A small litter bin swings through 90° on an upright shaft in a beach robot. A lever near the top turns the shaft, and the shaft turns the bin's holder near the bottom. Heights are from the frame's deck.

- Lower bearing: a blind plastic bore from 5 to 17. Upper bearing: a plastic bore from 415 to 470, open above; the shaft goes in from there. Both run dry.
- The holder's cross pin is at 56, the lever's at 408.5. Both pins are 3 mm, parallel, and pressed into 20 mm hubs.
- Below the holder's hub, a sleeve 13.9 mm outside carries a spring and is bored for the shaft.
- Load: 15 N of full bin, 150 mm from the axis; torque 0.3 N m.
- Sand and salt water.
- Two a year.

The spring's sleeve limits the diameter. A 10 mm shaft leaves it a wall of nearly 2 mm. The length is 430 mm, from the floor of the lower bearing to 20 mm inside the upper one.

The bin's weight bends the shaft by 15 x 150 = 2.25 N m at the holder. The cross hole there leaves a section modulus of at least 46 mm³, so the stress is at most 49 MPa, far below what 6061-T6 bears. The 0.3 N m twists the shaft by only a quarter of a degree between the pins.

Aluminium is therefore strong enough, at a third of steel's weight. Anodising protects it from salt and gives a hard face to run in the plastic. The ends are faced and chamfered by 0.8 mm so that the shaft threads easily through hubs and bearings. Both 3.1 mm cross holes are drilled in one jig, which keeps lever and holder in line.

CAD program (CadQuery, mm):

```python
"""Bin shaft. Its lower end is at z = 0, which is 5 above the deck; the heights named below are from the ground, but BIN_HUB_PIN_Z is from the deck."""

import cadquery as cq

TYRE_D = 400
AXLE_Z = TYRE_D / 2
RAIL_H = 80
DECK = AXLE_Z + RAIL_H / 2
BEAM_HIGH = 616
BEAM_H = 72
BUFFER_T = 3
HEAD_LOW = BEAM_HIGH + BEAM_H / 2 + BUFFER_T
LINK_PIN_D = 3
BIN_SHAFT_D = 10
BIN_SHAFT_Z = (DECK + 5, HEAD_LOW + 20)
BIN_HUB_PIN_Z = 56
BIN_LEVER_Z = (HEAD_LOW - 12, HEAD_LOW - 1)

BIN_PINS = (DECK + BIN_HUB_PIN_Z, sum(BIN_LEVER_Z) / 2)  # z of the cross pins in holder and lever

shaft = (
    cq.Workplane("XY")
    .circle(BIN_SHAFT_D / 2)
    .extrude(BIN_SHAFT_Z[1] - BIN_SHAFT_Z[0])
    .edges("%CIRCLE")
    .chamfer(0.8)
)
holes = (
    cq.Workplane("XZ")
    .pushPoints([(0, z - BIN_SHAFT_Z[0]) for z in BIN_PINS])
    .circle((LINK_PIN_D + 0.1) / 2)
    .extrude(BIN_SHAFT_D, both=True)
)

result = shaft.cut(holes)
```
